- Joins a reach truck's steered drive wheel to its rocking undercarriage; 300 a year.
- Datum: the steering axis; x to the rear, y to the truck's middle, in mm.
- A bearing tube, 170 outside with a 178 collar below, passes through on the axis.
- The steering gear motor stands on top at y 163.5: pilot 80, four M8 at ±46. Its pinion meshes with a gear on the axis.
- Below, two cross plates support it at x -180 to -155 and 75 to 100, both y 172 to 230; a web joins them at y 210 to 230. A gusset runs from y 100 to 230 at x 100 to 125.
- A stop screw meets its top at (-167.5, 70).
- A wall at y 244 needs 10 clearance.
- Load: 12 kN up the tube, with 6.9 kN sideways at the floor, 467 below the plate's middle.

Bending over the supports sets the thickness. At the section through the motor's pilot the moment is 12 x 0.1635 + 6.9 x 0.467 = 5.2 kN·m, and only 305 - 80 = 225 mm of width is left. In 25 mm S355 that gives 222 MPa. In 20 mm it would give 347 MPa, which is the yield point.

The outline is laser cut. It covers both cross plates and the gusset, runs forward far enough to meet the stop screw, and keeps at least 29 mm of plate around the tube. The inner edge stops 10 mm short of the wall.

The tube's hole is 170.5 mm, loose enough to set the tube true before welding. The gears need their 163.5 mm centre distance, and welding would spoil it. So the motor's 80 mm pilot is bored last, measured from the bearing seats. The motor's screws go into tapped holes.

CAD program (build123d, mm):

```python
"""Drive plate. Drawn from the truck's datum: the steering axis stands at x 1270, y -350, and z runs up from the plate's underside."""

from build123d import *

SIDES = (-1, 1)
PANEL_T = 6
ENTRY_Y0 = -100
ROCKER_X = (1090, 1345)
ROCKER_T = 25
WEAR_ROOM = 10
DRIVE_PLATE_T = 25
STEER_X = 1270
STEER_Y = -350
MODULE = 3
RING_TEETH = 88
PINION_TEETH = 21
STEER_PILOT = 80
PINION_Y = STEER_Y + MODULE * (RING_TEETH + PINION_TEETH) / 2
HOUSING_D = 170
STEER_EARS = 46


def contour(*corners):
    """A face through corners (u, v), or (u, v, radius) where they are rounded."""
    points = [corner[:2] for corner in corners]
    turn = sum(a[0] * b[1] - a[1] * b[0] for a, b in zip(points, points[1:] + points[:1]))
    with BuildSketch() as sketch:
        Polygon(*(points if turn > 0 else points[::-1]), align=None)
        for corner in corners:
            if len(corner) > 2:
                fillet(sketch.vertices().sort_by_distance((*corner[:2], 0))[0], corner[2])
    return sketch.sketch


def holes(d, *places):
    with Locations(*places):
        Hole(d / 2)


def square_of(half):
    return [(sx * half, sy * half) for sx in SIDES for sy in SIDES]


def around(centre, offsets):
    return [(centre[0] + du, centre[1] + dv) for du, dv in offsets]


edge, rear = ENTRY_Y0 - PANEL_T - WEAR_ROOM, ROCKER_X[1] + 2 * ROCKER_T
with BuildPart() as plate:
    extrude(contour((ROCKER_X[0], edge), (ROCKER_X[0], -325, 40), (1200, -465, 50), (1335, -465, 50), (rear, -390, 50), (rear, edge)), DRIVE_PLATE_T)
    holes(HOUSING_D + 0.5, (STEER_X, STEER_Y))
    holes(STEER_PILOT, (STEER_X, PINION_Y))
    holes(8, *around((STEER_X, PINION_Y), square_of(STEER_EARS)))

result = plate.part
```
